- Closes a servo motor's encoder room and carries its brake behind it.
- Datum: the motor's rear shield, on the axis; distances run rearward.
- Shield: recess of 94 mm, 3.5 deep; four M5 tie screws on a 111 mm circle at 45°, heads at 6.5 mm.
- Encoder: a board of 62 mm, with screw heads up to 7.1 mm on a 54 mm circle; on the shaft a 25 mm magnet, up to 5.5 mm. Brake dust must not reach it. The shaft is 15 mm, its seal 15 x 26 x 7.
- Brake: 86 mm across, flat seat at 15 mm, four M4 screws on a 76 mm circle at 45°, entering 9.8 mm; 9 N·m.
- Cable cover on one side: flat 51 mm from the axis, for a gasket 35 mm wide that runs from the shield to 24 mm; a plug that needs a 10 mm hole passes at 6.5 mm; M3 screws 12.5 mm to each side, at 8 and 19 mm.
- Optional cowl: four radial M3 screws at 45°, 65 mm from the axis, at 4 mm.
- 250 N down on its top, at 15 mm.

Dust is the main concern, so a 3 mm web splits the housing into an encoder chamber in front and a brake well behind. The shaft seal sits in a boss of that web, and no brake screw breaks through. The M4 holes are blind, 12.5 mm deep, in bosses that reach forward and pass the board's edge by 2.5 mm.

An A380 die casting gives both rooms, the bosses and the ears in one piece. A 93.96 mm register, 2.5 high, centres it on the shield, and the well's floor is machined flat for the brake.

The body is 100 mm round. The tie screws lie outside it on four ears that reach 65 mm, the radius the cowl needs; each ear's end has an M3 thread.

On the cable side a pad is milled flat at 51 mm. It has a 10 mm window for the plug and four blind M3 threads, 5.5 mm deep. Four M4 screws share 9/0.038 = 237 N of brake force.

The model, in CadQuery:

```python
"""Encoder housing.

Level 0 is the shield's face and z points forward, so the brief's rearward distances are negative here.
y is up, and the cable side is -x. X_... are places along the whole gearmotor; the wedge is the cable cover.
"""

import math
import cadquery as cq

X_HOUSING = -301  # encoder housing on rear shield
X_BRAKE = -316  # friction plate on encoder housing
STOCK = 0.5  # on cast faces that are machined
LEAD_IN = 0.5  # chamfer of seats, spigots and shaft steps
EDGE_BREAK = 0.3  # chamfer of cut edges that a hand meets
SLIP = 0.04  # comes off a spigot or a sliding shaft
CLEARANCE = {3: 3.4, 4: 4.5, 5: 5.5, 6: 6.6, 8: 9}
PITCH = {3: 0.5, 4: 0.7, 5: 0.8, 6: 1, 7: 0.75, 8: 1.25, 10: 1.5}
BRAKE_SEAL = (15, 26, 7)
BODY_W = 102
TIE_PCD, TIE_SCREW = 111, 5
REGISTER_D = 94
REGISTER_H = 2.5
HOUSING_D, HOUSING_L, CHAMBER_D, WELL_D = 100, 28, 88, 91
HOUSING_FLOOR, HOUSING_WEB = X_BRAKE - X_HOUSING, 3
EAR_W, EAR_R, EAR_T, EAR_SEAT, EAR_RECESS, EAR_EDGE = 15, 65, 8, 6.5, 10, 0.5
COWL_SCREW, COWL_LEVEL, COWL_TAP, COWL_DRILL = 3, -4, 4, 5.3  # each ear is tapped for a brake cowl
PAD_W = 36
SEAL_BOSS_D, SEAL_BOSS_TOP, SEAL_HOLE = 32, -6.5, 21
COVER_SCREW = 3
COVER_SCREW_Y = 12.5
X_WEDGE = -311
WEDGE_L = 28
WEDGE_SCREWS_X = (-9, 2)
X_WINDOW, WINDOW_D, WINDOW_DEPTH, PAD_TAP, PAD_DRILL = -307.5, 10, 10, 5.5, 6.3  # the window passes the encoder's plug; the tapped holes stay blind
BRAKE_PCD = 76
BRAKE_ANGLES = (45, 135, 225, 315)
BRAKE_SCREW = 4
BRAKE_BOSS_D, BRAKE_BOSS_TOP, BRAKE_TAP, BRAKE_DRILL = 9, 0, 11, 12.5  # blind toward the encoder


def polar(diameter, angles):
    return [(diameter / 2 * math.cos(math.radians(a)), diameter / 2 * math.sin(math.radians(a))) for a in angles]


CORNERS = range(45, 360, 90)


def drafted(outline, start, end, angle, edge=0):
    """The outline raised from level start to level end, leaning in by angle, its far edge rounded."""
    solid = cq.Workplane("XY", origin=(0, 0, start)).placeSketch(outline).extrude(end - start, taper=angle)
    if edge:
        solid = solid.faces(">Z" if end > start else "<Z").edges().fillet(edge)
    return solid


def disc(diameter, places=((0, 0),)):
    return cq.Sketch().push(places).circle(diameter / 2)


def cored(diameter, places, mouth, floor):
    """Core pins, which lead holes that are drilled afterwards."""
    return drafted(disc(diameter, places), mouth, floor, 2)


def revolved(points):
    """A solid of revolution about z from (diameter, level) points."""
    return cq.Workplane("XZ").polyline([(d / 2, z) for d, z in points]).close().revolve(360, (0, 0, 0), (0, 1, 0))


def seat(diameter, mouth, floor, lead_in=LEAD_IN):
    """The room of a bore from its chamfered mouth to its floor."""
    way = math.copysign(1, floor - mouth)
    return revolved([(0, mouth), (diameter + 2 * lead_in, mouth), (diameter, mouth + way * lead_in), (diameter, floor), (0, floor)])


def drilled(diameter, depth, tap, tap_depth):
    """The room of a drilled hole with its 140 degree point, and of the thread in it."""
    return revolved([
        (0, 0), (tap, 0), (tap, tap_depth), (diameter, tap_depth), (diameter, depth),
        (0, depth + diameter / 2 * math.tan(math.radians(20))),
    ])


def tap_drill(thread):
    return round(thread - PITCH[thread] + 0.01, 1)


def strips(width, inner, outer):
    """Round-ended strips on the four diagonals, between two pitch circles."""
    return cq.Sketch().parray((inner + outer) / 4, 45, 360, 4).slot((outer - inner) / 2, width)


def housing_casting():
    ceiling = HOUSING_FLOOR + HOUSING_WEB
    ears = cq.Sketch().parray(EAR_R - 12, 45, 360, 4).rect(24, EAR_W).reset().vertices().fillet(1.5)
    recesses = strips(EAR_RECESS, CHAMBER_D, TIE_PCD)  # for the heads of the tie screws
    pad = (  # under the wedge cover
        cq.Sketch()
        .push([(-BODY_W / 2 - 2 * STOCK + 5, 0)])
        .rect(10, PAD_W)
        .reset()
        .vertices()
        .fillet(1.5)
    )
    bosses = strips(BRAKE_BOSS_D, BRAKE_PCD, BRAKE_PCD + 11)
    return (
        drafted(ears, STOCK, -EAR_T, 2, EAR_EDGE)
        .cut(drafted(recesses, -EAR_T, -EAR_SEAT, 6))
        .union(drafted(disc(HOUSING_D), STOCK, -HOUSING_L, 1, 1))
        .union(drafted(pad, STOCK, X_WEDGE - WEDGE_L / 2 - 1 - X_HOUSING, 1))
        # the encoder's chamber in front of the web and the brake's well behind it
        .union(drafted(disc(REGISTER_D + 2 * STOCK), STOCK, REGISTER_H, 4))
        .cut(drafted(disc(CHAMBER_D + 1), REGISTER_H, ceiling, 2.5, 1))
        .cut(drafted(disc(WELL_D), -HOUSING_L, HOUSING_FLOOR - STOCK, 3))
        .union(drafted(disc(SEAL_BOSS_D + 1), ceiling, SEAL_BOSS_TOP, 4, 1))
        .union(drafted(bosses, ceiling, BRAKE_BOSS_TOP, 3.5))
        .cut(drafted(disc(BRAKE_SEAL[1] - STOCK), HOUSING_FLOOR - STOCK, HOUSING_FLOOR + BRAKE_SEAL[2] - STOCK, 3.5))
        .cut(drafted(disc(SEAL_HOLE), HOUSING_FLOOR + BRAKE_SEAL[2] - STOCK, SEAL_BOSS_TOP, 7))
        .cut(cored(tap_drill(BRAKE_SCREW) - 0.3, polar(BRAKE_PCD, BRAKE_ANGLES), HOUSING_FLOOR - STOCK, HOUSING_FLOOR + BRAKE_TAP))
    )


PAD_SCREWS = [(-BODY_W / 2, s * COVER_SCREW_Y, X_WEDGE + x - X_HOUSING) for x in WEDGE_SCREWS_X for s in (-1, 1)]
COWL_HOLES = [((x, y, COWL_LEVEL), (-x / EAR_R, -y / EAR_R, 0)) for x, y in polar(2 * EAR_R, CORNERS)]
WELL_FLOOR_D = 88


def on_ear(edge):
    """Whether an edge lies at level 0, outside the tie screws' circle."""
    point = edge.Center()
    return abs(point.z) < 0.001 and math.hypot(point.x, point.y) > TIE_PCD / 2


register = REGISTER_D - SLIP
housing = (
    housing_casting()
    .cut(revolved([(register - 2 * LEAD_IN, REGISTER_H), (register, REGISTER_H - LEAD_IN), (register, 0), (200, 0), (200, REGISTER_H)]))
    .cut(cq.Workplane("XY", origin=(0, 0, HOUSING_FLOOR)).circle(WELL_FLOOR_D / 2).extrude(-1))
    .cut(seat(BRAKE_SEAL[1], HOUSING_FLOOR, HOUSING_FLOOR + BRAKE_SEAL[2]))
    .cut(
        cq.Workplane("XY")
        .box(4, PAD_W + 2, 4 * HOUSING_L, centered=(False, True, True))
        .translate((-BODY_W / 2 - 4, 0, 0))
    )
)
housing = housing.edges().filter(on_ear).chamfer(EDGE_BREAK)
housing = housing.faces("<X").edges().chamfer(EDGE_BREAK)

housing = housing.cut(
    cq.Workplane("XY")
    .pushPoints(polar(TIE_PCD, CORNERS))
    .circle(CLEARANCE[TIE_SCREW] / 2)
    .extrude(2 * HOUSING_L, both=True)
)
brake_hole = drilled(tap_drill(BRAKE_SCREW), BRAKE_DRILL, BRAKE_SCREW, BRAKE_TAP)
for x, y in polar(BRAKE_PCD, BRAKE_ANGLES):
    housing = housing.cut(brake_hole.translate((x, y, HOUSING_FLOOR)))

housing = housing.cut(
    cq.Workplane("YZ", origin=(-BODY_W / 2, 0, X_WINDOW - X_HOUSING)).circle(WINDOW_D / 2).extrude(WINDOW_DEPTH)
)
pad_hole = drilled(tap_drill(COVER_SCREW), PAD_DRILL, COVER_SCREW, PAD_TAP).val()
for place in PAD_SCREWS:
    housing = housing.cut(cq.Workplane(obj=pad_hole.moved(cq.Plane(place, normal=(1, 0, 0)).location)))

cowl_hole = drilled(tap_drill(COWL_SCREW), COWL_DRILL, COWL_SCREW, COWL_TAP).val()
for place, way in COWL_HOLES:
    housing = housing.cut(cq.Workplane(obj=cowl_hole.moved(cq.Plane(place, normal=way).location)))

result = housing
```
